Inside a robot's turret two cable bundles rise from a central hole and must be tied at a fixed height, so that they twist below that point and lie still above it. Measured from the waist axis at floor level, the 14 mm bundle passes x 26, y 11 at 208 mm up, and the 20.5 mm one passes x 26, y -11 at 220 mm; the iron floor has two M4 threads at x 54, y ±8, a casting bulges back to about x 63 at 218 mm up, and the roof is at 294 mm. Allow for a sideways pull of 30 N at the upper tie, in a dry, closed space, and for 1,500 a year.

The part must reach 220 mm up from two screws and stay between the cables and the casting. A bent strip does this in one piece: a 26 mm foot and a 230 mm leg, laser cut from 4 mm mild steel, bent once and zinc plated.

The leg stands from x 36 to x 40. The thicker bundle's surface would come to x 36.25, so it presses lightly on the leg and a tie holds it there. On a plain leg only friction keeps the ties at their heights, and the twisting cables can work them along it. So the leg has a 6 mm hole in its middle at 208 mm and at 220 mm up. Each bundle's tie, at most 4.8 mm wide, goes through its own hole and round the nearer side of the leg. Notches in both sides would lead the thinner bundle's tie under the thicker bundle, where there is no gap for it. The casting is more than 20 mm away on the other side.

At 30 N the bend sees about 30 × 216 = 6,500 N mm. A section 30 mm wide and 4 mm thick has 80 mm³, which gives 81 MPa. The top moves about 3 mm, which cables tolerate.

The foot has two 4.5 mm holes, 16 mm apart. The inner bend radius is 6 mm, 1.5 times the sheet, and the leg's top corners are rounded to 6 mm so that they don't cut the cables. Laser cutting leaves the sheet's own edges square, and the thicker bundle reaches 6 mm past the leg's side, so its tie pulls it against one. All edges of the leg, tie holes included, are therefore rounded to 0.5 mm before plating.

The model, in CadQuery:

```python
"""Long stay. Its x 0 is the leg's face toward the cables, 36 mm from the waist axis, and its z 0 is the floor."""

import cadquery as cq

CLEARANCE = {4: 4.5}  # ISO 273

STAY_T = 4
STAY_FOOT = 26
LONG_STAY = 230
STAY_WIDTH = 30

TURRET_STAY_SCREWS = [(18, y) for y in (-8, 8)]
TIE_HOLES = [(0, z) for z in (208, 220)]  # each tie goes through its own and round the nearer side of the leg
STAY_EDGE = 0.5  # radius of the edges that cables and ties touch

t = STAY_T
foot = STAY_FOOT
height = LONG_STAY
width = STAY_WIDTH
bend = 2.5 * t  # outer radius; the inner one is 1.5 t

part = (
    cq.Workplane("XZ")
    .moveTo(foot, 0)
    .lineTo(bend, 0)
    .tangentArcPoint((0, bend), relative=False)
    .lineTo(0, height)
    .lineTo(t, height)
    .lineTo(t, bend)
    .tangentArcPoint((bend, t), relative=False)
    .lineTo(foot, t)
    .close()
    .extrude(width / 2, both=True)
    .edges("|X and >Z")
    .fillet(6)
)

screw_holes = cq.Workplane("XY").pushPoints(TURRET_STAY_SCREWS).circle(CLEARANCE[4] / 2).extrude(t)
tie_holes = cq.Workplane("YZ").pushPoints(TIE_HOLES).circle(6 / 2).extrude(t)
part = part.cut(screw_holes).cut(tie_holes)

# the edges of the leg's two faces and of its tie holes; the rounding runs on along the foot
result = (
    part.edges()
    .filter(lambda e: e.Center().z > 3 * t and abs(e.Center().x - t / 2) > 1)
    .fillet(STAY_EDGE)
)
```
